A belt sander's tension arm swings through 28° on an M6 screw. The screw has to be pulled up to 4 N m so that it never works loose, yet the arm must stay free. Your part makes both possible.

Stack, measured forward from the wall's front face:
- the arm, 3 mm thick with a 9 mm reamed hole, has its back face at 2.5 mm;
- a PTFE washer, 9.2 x 18 x 0.5 mm, lies on each face of the arm;
- a steel washer, 6.4 x 18 x 1.6 mm, and the nut close the stack, and the steel washer must stay behind the belt's edge at 9.5 mm.

The arm carries an overhung idler, so it mustn't wobble. Grease is allowed; expect grit. We build 3,000 machines a year, with one of these in each.

The screw should clamp metal to metal and leave the arm out of it. A shouldered sleeve does that: turned from free-cutting steel 11SMnPb30, with journal, shoulder and bore in one chucking so that they are square, then zinc-plated.

The shoulder is 18 mm across, like the washers, and 2 mm thick, which with 0.5 mm of PTFE puts the arm at 2.5 mm. The journal is 8.92 mm, for 0.08 mm of play in the arm. Total length is 6.1 mm: shoulder 2, washers 1, arm 3 and end play 0.1. Over an 18 mm face that play lets the arm tilt by about 0.3°. Sheet and washers vary by as much as the play, so the length is turned to suit each lot.

The steel washer ends at 7.7 mm, behind the belt. The bore is 6.1 mm. At 4 N m the screw pulls about 3.3 kN; on 33 mm² of journal that is 100 MPa, which this steel bears easily.

CAD program (FreeCAD, mm):

```python
"""Pivot bush. The lock nut draws the wide washer tight on the greased journal's end, which leaves the arm its end play."""

import FreeCAD as App
import Part
from FreeCAD import Vector

ARM_T = 3
PIVOT_D, PIVOT_PLAY, END_PLAY = 9, 0.08, 0.1
BUSH_D, BUSH_BORE, BUSH_FLANGE = 18, 6.1, 2  # keeps the arm and its wide washer behind the belt's edge
THRUST_WASHER = BUSH_D, 9.2, 0.5  # PTFE, one on each face of the arm
ARM_GAP = BUSH_FLANGE + THRUST_WASHER[2]
ARM_FRONT = ARM_GAP + ARM_T
BUSH_L = ARM_FRONT + THRUST_WASHER[2] + END_PLAY  # the journal is turned to suit each lot of arms and washers
EDGE_BREAK = 0.3

flange = Part.makeCylinder(BUSH_D / 2, BUSH_FLANGE)
rims = [e for e in flange.Edges if isinstance(e.Curve, Part.Circle)]
flange = flange.makeChamfer(EDGE_BREAK, rims)

journal = Part.makeCylinder((PIVOT_D - PIVOT_PLAY) / 2, BUSH_L - BUSH_FLANGE, Vector(0, 0, BUSH_FLANGE))
bore = Part.makeCylinder(BUSH_BORE / 2, BUSH_L + 2, Vector(0, 0, -1))
bush = flange.fuse(journal).cut(bore).removeSplitter()

result = bush
Part.show(result)
```
